- Covers the scrap bin of a classroom sweeping robot, keeps thrown paper in, and lets pupils watch the bin fill.
- Datum: x from the middle, y rearward from the side walls' front edges, z up from the ground.
- Two side walls, inner faces 122 mm apart, each have slots 19.2 x 3.2 mm centred at y 41.5 and 79.5, z 78.
- Behind it a panel leans back; its front face is at y 115.6 where it passes the lid's underside. The lid must stay clear of it.
- A clear sheet of up to 114 x 51 mm closes the view. It needs a seat at least 5 mm wide all round.
- A rotor in front throws scraps rearward at 1.1 m/s from about z 13.
- No load beyond its own weight and a hand's touch. Dry rooms.
- Yearly need: 300.

Scraps leaving at 1.1 m/s could rise v²/2g = 62 mm, to about z 75 at most. A plate at the slots' height lies just above that, so it stays out of the stream and stops strays.

It is laser-cut from 3 mm plywood, which suits the 3.2 mm slots. The plate is 122 x 79 mm, from y 32 to 111. Its front edge lines up with the front tabs' edge, and its rear edge stops 4.6 mm short of the panel.

Four 19 mm tabs, with 0.5 mm lead-ins at their tips, enter the walls.

The view is a 102 x 39 mm opening in the middle. A 114 x 51 mm clear sheet, glued underneath, then overlaps the wood by 6 mm all round. The frame that remains is 10 mm wide at the sides and 20 mm at front and rear.

The model, in OpenSCAD:

```openscad
// Lid. x and y are the brief's; z = 0 is the lid's underside, which lies 76.5 above the ground.

$fn = 96;

PLY = 3;
LEAD_IN = 0.5;  // chamfer at a tab's tip
BOX_W = 128;
INNER = BOX_W - 2 * PLY;
TAB = 19;
TAB_PITCH = 38;
LID_FRONT = 32;
LID_L = 79;
LID_TABS = [for (i = [0:1]) LID_FRONT + TAB / 2 + i * TAB_PITCH];
LID_MID = LID_FRONT + LID_L / 2;
OPENING_W = 102;
OPENING_L = 39;

// A tab that points along +x from the origin, with a lead-in at its tip.
module tab(width, length = PLY) {
    half = width / 2;
    polygon([
        [0, -half],
        [length - LEAD_IN, -half],
        [length, LEAD_IN - half],
        [length, half - LEAD_IN],
        [length - LEAD_IN, half],
        [0, half]
    ]);
}

// Places its children as the tabs that enter both walls.
module side_tabs(places) {
    for (side = [-1, 1], y = places)
        translate([side * INNER / 2, y])
            rotate(90 - 90 * side)
                children();
}

module lid() {
    linear_extrude(height = PLY) {
        translate([0, LID_MID])
            difference() {
                square([INNER, LID_L], center = true);
                square([OPENING_W, OPENING_L], center = true);
            }
        side_tabs(LID_TABS)
            tab(TAB);
    }
}

lid();
```
